A rover's wheel motors lie on the axles with their rear ends in the open, about 60 mm above sand and loose rock. Each needs a cover for the end where the encoder sits.

Distances are from the motor's rear face, going forward.

- Motor: a plain round can, 35.8 mm across. The encoder takes the first 12 mm, and a seam follows.
- Lead: it leaves the can sideways at 6 mm, in a sleeve 10 mm across, and has its plug already fitted.
- The can has no screw holes at this end.
- Knocks from stones, dust and sun. The cover must keep sand off the seam and shouldn't press on the rear face.
- Six a year, three of them green, and a broken one should be replaceable overnight.

A cap that can be replaced overnight is best printed, and PETG is tough enough for stones. It is a plain cup, 46 mm across and 30 mm long, which prints standing on its closed end without supports.

The 36.1 mm bore leaves 0.15 mm all round the can. With no screw holes to use, the cap is set on with silicone, which also seals it. The wall is 5 mm thick, as it takes the knocks.

The lead already has its plug, so it can't be threaded through a hole. A 10.4 mm notch, open at the cup's mouth, slides over the sleeve instead. It leaves about 10 mm of the seam bare, which the silicone has to fill. Its round end stops on the sleeve and sets the cap's depth. There the 2 mm floor stays 2.8 mm clear of the motor's rear face, and the cup reaches 25 mm along the can, 13 mm past the seam. A 3 mm chamfer takes off the outer corner, and a 1 mm one helps the cap on.

CAD program (FreeCAD, mm):

```python
"""Green motor cap. z runs forward from the outside of its closed end, about 5 mm behind the motor's rear face.

CAP_END and MOTOR_LEAD_Z are counted from the gearbox's front face, 115 mm ahead of the motor's rear face.
"""

import FreeCAD as App
import Part
from FreeCAD import Vector

MOTOR_D = 36
CAP_D = 46
CAP_LENGTH = 30
CAP_END = -120
MOTOR_LEAD = 9
MOTOR_LEAD_Z = -109


def disc(d, z0, z1):
    return Part.makeCylinder(d / 2, z1 - z0, Vector(0, 0, z0))


cap = disc(CAP_D, 0, CAP_LENGTH)
cap = cap.makeChamfer(3, [e for e in cap.Edges if e.CenterOfMass.z < 0.01])
cap = cap.cut(disc(MOTOR_D + 0.1, 2, CAP_LENGTH))  # set on and sealed with silicone
rim = [e for e in cap.Edges if e.CenterOfMass.z > CAP_LENGTH - 0.01 and e.Curve.Radius < CAP_D / 2 - 1]
cap = cap.makeChamfer(1, rim)

# the motor's lead stands in this notch
r = (MOTOR_LEAD + 1.4) / 2
z = MOTOR_LEAD_Z - CAP_END
top = CAP_LENGTH + 1
arc = Part.Arc(Vector(-r, 0, z), Vector(0, 0, z - r), Vector(r, 0, z)).toShape()
sides = Part.makePolygon([Vector(r, 0, z), Vector(r, 0, top), Vector(-r, 0, top), Vector(-r, 0, z)])
notch = Part.Face(Part.Wire([arc] + sides.Edges)).extrude(Vector(0, CAP_D, 0))

result = cap.cut(notch)
Part.show(result)
```
